Please design the dark front plate of a toy drone's camera. It carries two glass cover lenses, though only the right one has a camera behind it; the other is there for looks.

It lies in a pocket of a plastic shell, 18.9 × 15.4 mm with 1.5 mm corners and 1.8 mm deep. From the pocket's middle, the lenses sit at 4.8 mm to each side and 1 mm up. Each is 6.34 mm across and 1 mm thick, and lies on the pocket's floor. The plate must stay below the pocket's rim. It bears no load, but it is the first thing that a buyer looks at, and it must not show the glue behind it. We build 100,000 drones a year.

Looks decide here, so the plate is moulded in opaque dark grey acrylic, which takes a gloss from the tool and hides the glue and the shell's floor. Smoked acrylic won't do: it is see-through, and at 1 mm thick it would let both show. The camera looks through its own hole, so the plate needn't pass any light.

It is 1 mm thick, the same as the lenses, so both lie on one floor and end level. With 0.08 mm of play all round, the plate measures 18.74 × 15.24 mm and drops into the pocket without filing. The lens holes are 6.4 mm, which leaves 0.03 mm a side and keeps glue from showing round the glass. The mould's core carries pins for both holes, so nothing is drilled.

A ring, 7.7 mm across and 0.25 mm high, surrounds each lens. It stands above the glass and takes the first rub of a cloth or finger. Even so the rings end 0.55 mm below the pocket's rim.

The model, in CadQuery:

```python
"""Camera face. It lies on x = 0 and faces -x."""

import cadquery as cq

POD_W = 21.5
POD_H = 18
POD_ROUND = 2.8
FACE_RIM = 1.3
FACE_T = 1
EYES = [(4.8, 1), (-4.8, 1)]
EYE_D = 6.4
FRONT = "YZ"

inset = FACE_RIM + 0.08

face = (
    cq.Workplane(FRONT)
    .rect(POD_W - 2 * inset, POD_H - 2 * inset)
    .extrude(-FACE_T)
    .edges("|X")
    .fillet(POD_ROUND - inset)
)
rims = (
    cq.Workplane(FRONT)
    .workplane(offset=-FACE_T)
    .pushPoints(EYES)
    .circle((EYE_D + 1.3) / 2)
    .extrude(-0.25)
)
eyes = cq.Workplane(FRONT).pushPoints(EYES).circle(EYE_D / 2).extrude(-2)

result = face.union(rims).cut(eyes)
```
